The visible face of a slide-in server power supply, in a bay opening of 137 x 125 mm. Measure x from the module's middle, y back from its face, z up from its underside.

- Sits on four M3 posts that end at y 1, at x -61 and 42.5, z 6 and 118. A bulkhead lies behind at y 6.
- Takes an air grille whose spigot needs a 66.3 x 101 mm window centred at x -17.25, z 62.
- Shows two 5 mm lamps at x 36, z 44.5 and 64.5.
- Carries a handle by 3.5 mm screws from behind, at x 54, z 10.5 and 113.5. The handle may be pulled with 200 N.
- Lets two 7.6 mm posts of a release pad through at x 53.8, z 46 and 83; they move 5.4 mm to the left here.
- Must look finished and resist scratches; 60,000 a year.

A flat 1 mm sheet would flex under the handle, so the plate is a shallow drawn pan, 134 x 122 mm and 5.8 mm deep. Its rim hides the gap to the bulkhead and stops 0.2 mm short of it, so the plate seats on the posts alone. I use DC01, a steel that draws well, and powder coat it after piercing, so cut edges are covered too.

Corners have a 3 mm radius and the front edge 2 mm, which suits the draw. Holes leave room for the coat: 3.4 mm for M3, 3.9 mm for the handle's screws, 5.5 mm for the lamps.

The pad's posts share one cut-out from z 18 to 108, open at the right edge. It starts at x 42, which leaves more than 2 mm beside the posts when they have moved fully left. Above and below it, tongues 15 and 17 mm high carry the handle.

The part in FreeCAD (millimetres):

```python
"""Front plate."""

import FreeCAD as App
import Part
from FreeCAD import Vector

W = 136
H = 124
T, R = 1, 1  # sheet, and the inside radius of its bends
BEND = T + R
MID = H / 2
CLEAR = 3.4
PAN, PAN_R = 5.8, 3  # depth and corner radius of the front plate
PLATE_W, PLATE_H = W - 2 * T, H - 2 * T
FRONT_SCREWS = [(x, MID + s * 56) for x in (-61, 42.5) for s in (-1, 1)]
BAY_X, BAY_Z, BAY_H, BAY_R = 42, 63, 90, 5  # the cut-out round the release pad
LAMP_X = 36
LAMP_Z = 54.5
LAMP_PITCH = 20
LAMPS = [(LAMP_X, LAMP_Z + s * LAMP_PITCH / 2) for s in (1, -1)]
GRILLE_X = -17.25
WINDOW = (66.3, 101)  # in the front plate
HANDLE_X = 54
HANDLE_BOLT = 51.5


def block(x, z, width, height, radius, y0, y1):
    """A block centred on x, z, from y0 back to y1, its corners rounded."""
    box = Part.makeBox(width, y1 - y0, height, Vector(x - width / 2, y0, z - height / 2))
    corners = [e for e in box.Edges if abs(e.Vertexes[0].Y - e.Vertexes[1].Y) > 1e-6]
    return box.makeFillet(radius, corners)


def pan(inset, depth):
    """The front plate's outside, or with an inset of one sheet its inside."""
    body = block(0, MID, PLATE_W - 2 * inset, PLATE_H - 2 * inset, PAN_R - inset, inset, depth)
    rim = [e for e in body.Edges if all(abs(v.Y - inset) < 1e-6 for v in e.Vertexes)]
    return body.makeFillet(BEND - inset, rim)


PLATE_HOLES = ([(p, CLEAR) for p in FRONT_SCREWS] + [(p, 5.5) for p in LAMPS]
               + [((HANDLE_X, MID + s * HANDLE_BOLT), 3.9) for s in (-1, 1)])

window = block(GRILLE_X, MID, *WINDOW, 0.5, 0, PAN)
bay = block(BAY_X + W / 4, BAY_Z, W / 2, BAY_H, BAY_R, 0, PAN)

plate = pan(0, PAN).cut(pan(T, PAN)).cut(window).cut(bay)
for (x, z), d in PLATE_HOLES:
    plate = plate.cut(Part.makeCylinder(d / 2, PAN, Vector(x, 0, z), Vector(0, 1, 0)))

result = plate
Part.show(result)
```
